A robot pulls balls in with a driven roller held across its front, and this is the roller's body.

The roller's axis is 256 mm above the floor. The ball is soft foam, 254 mm across, and should be squeezed by at least 20 mm as the roller passes over it. Grip tape 0.8 mm thick will be wound on the outside.

A 12 mm hex shaft runs through the middle. Two plugs, each 20 mm long and turned to suit your design, connect it to the body. They are glued in, and each has an M5 set screw that must be reached from outside. Between the collars at the two arms there are 431 mm.

The motor stalls at 4.2 N m, and the roller turns at 1,930 rpm. If it is pushed against a wall, the intake's cylinders press with 234 N. One robot a year.

The squeeze sets the diameter. A 50 mm tube with its tape has its underside 256 - 25.8 = 230.2 mm up, so it presses the ball by 23.8 mm. A 40 mm tube would give only 18.8 mm.

Round 6061 tube with a 2 mm wall, sawn to 410 mm, fits between the collars with 21 mm to spare and weighs about 330 g.

The tube also stiffens the shaft. Alone, the hex bar would bend at nearly 150 MPa under 234 N at its middle. Held by its plugs 362 mm apart, the tube sees 234 x 362 / 4 over 3,480 mm³, about 6 MPa.

The only other work is a 5.5 mm hole through one wall, 24 mm from each end. The plugs sit 14 mm inside the ends, so the holes meet their set screws at mid-length.

The part in CadQuery (millimetres):

```python
"""Roller tube."""

import cadquery as cq

CLEAR = {3: 3.4, 4: 4.5, 5: 5.5, 6: 6.6}
ROLLER_D = 50
ROLLER_WALL = 2
ROLLER_FROM = -198
ROLLER_TO = 212
ROLLER_PLUG_L = 20
ROLLER_RECESS = 14

ROLLER_L = ROLLER_TO - ROLLER_FROM
ROLLER_PLUGS = (ROLLER_RECESS + ROLLER_PLUG_L / 2, ROLLER_L - ROLLER_RECESS - ROLLER_PLUG_L / 2)

tube = (
    cq.Workplane("XY")
    .circle(ROLLER_D / 2)
    .circle(ROLLER_D / 2 - ROLLER_WALL)
    .extrude(ROLLER_L)
)

# screw holes through the +Y wall only
screw_holes = (
    cq.Workplane("XZ")
    .pushPoints([(0, z) for z in ROLLER_PLUGS])
    .circle(CLEAR[5] / 2)
    .extrude(-ROLLER_D)
)

result = tube.cut(screw_holes)
```
